Inside a sealed camera box, 35.2 mm wide between its walls and 32.2 mm high from floor to ceiling, this part holds a thermal camera of 38 g and ties the box's cover to its floor through 3 g bumps; 2 are built a year. From the floor and the box's centre line, the lens axis is 15.1 mm up; the camera's 16 mm round mount is 10 mm long and must end level with the front, where it touches a metal ring, and its four M2 threads, 5.5 mm deep, lie behind on a 20 mm square, for screws 12 mm long. M2.5 screws, all 5 mm behind the front, come up through the floor 6 mm either side and in through each side wall 16.6 mm up, and a lip on the floor, 1.3 mm thick and 2.6 mm high, runs along both walls. The cover's front corners are rounded inside to a radius of 4.6 mm, which begins 2 mm behind the front.

The mount's length sets the thickness: a block 10 mm thick lets its face reach the ring in front. It is 34.8 mm wide, 0.2 mm clear of each wall, so the side screws bend the cover by no more than that. It is 30.6 mm high.

The mount passes through a 16.4 mm bore with a chamfered mouth. Four screws go in from the front, their heads sunk 2.2 mm, which leaves 4.2 mm of an M2 × 12 in the camera's threads.

The four outer screws enter M2.5 heat-set inserts, two below and one in each side, because the cover may come off again. Each insert lies in the middle of the thickness with over 3 mm of plastic before and behind. Notches at the lower corners clear the floor's lip. Chamfers of 1.2 mm on the front's upright edges clear the cover's round corners.

ASA is printed with a broad face on the bed, so the bore and the camera's screw holes stand upright and come out round.

The part in CadQuery (millimetres):

```python
"""Core carrier. The box's floor is at z = SEAM_Z, 27.4 above the origin; x = 0 is the box's centre line, and the front faces -y."""

import cadquery as cq

SLIP = 0.2  # a side, round anything that drops into a printed pocket
LEAD_IN = 0.4
M2_CLEAR = 2.4
INSERT_M25 = (3.5, 4)
DECK_Z = 25
BOX_W = 40
BOX_WALL = 2.4
BOX_FLOOR_T = 2.4
SEAM_Z = DECK_Z + BOX_FLOOR_T
LIP_T = 1.3
LIP_H = 2.6
LENS_Z = 42.5
MOUNT_D = 16
CORE_PITCH = 20
CARRIER_Y, CARRIER_T, CARRIER_TOP, CORE_SCREW_SINK = -45, 10, 58, 2.2
SIDE_SCREW_Z = 44
UNDER_SCREWS = [(-6, CARRIER_Y), (6, CARRIER_Y)]
CARRIER_W = BOX_W - 2 * BOX_WALL - 2 * SLIP

floor = cq.Workplane("XY", origin=(0, 0, SEAM_Z))

lip_room = (  # room for the floor's lip
    floor.pushPoints([(-CARRIER_W / 2, CARRIER_Y), (CARRIER_W / 2, CARRIER_Y)])
    .rect(4 * LIP_T, CARRIER_T)
    .extrude(LIP_H + SLIP)
)
under_holes = floor.pushPoints(UNDER_SCREWS).circle(INSERT_M25[0] / 2).extrude(INSERT_M25[1] + 1.5)

carrier = (
    floor.center(0, CARRIER_Y)
    .rect(CARRIER_W, CARRIER_T)
    .extrude(CARRIER_TOP - SEAM_Z)
    .edges("|Z and <Y")
    .chamfer(1.2)
    .edges("|Y and >Z")
    .chamfer(1)
    .cut(lip_room)
    .faces(">Y")
    .workplane(origin=(0, 0, LENS_Z))
    .cskHole(MOUNT_D + 2 * SLIP, MOUNT_D + 2 * (SLIP + LEAD_IN), 90)
    .faces("<Y")
    .workplane(origin=(0, 0, LENS_Z))
    .rarray(CORE_PITCH, CORE_PITCH, 2, 2)
    .cboreHole(M2_CLEAR, 4.4, CORE_SCREW_SINK)
    .cut(under_holes)
)
for side in ("<X", ">X"):
    carrier = (
        carrier.faces(side)
        .workplane(origin=(0, CARRIER_Y, SIDE_SCREW_Z))
        .hole(INSERT_M25[0], INSERT_M25[1] + 1.5)
    )

result = carrier
```
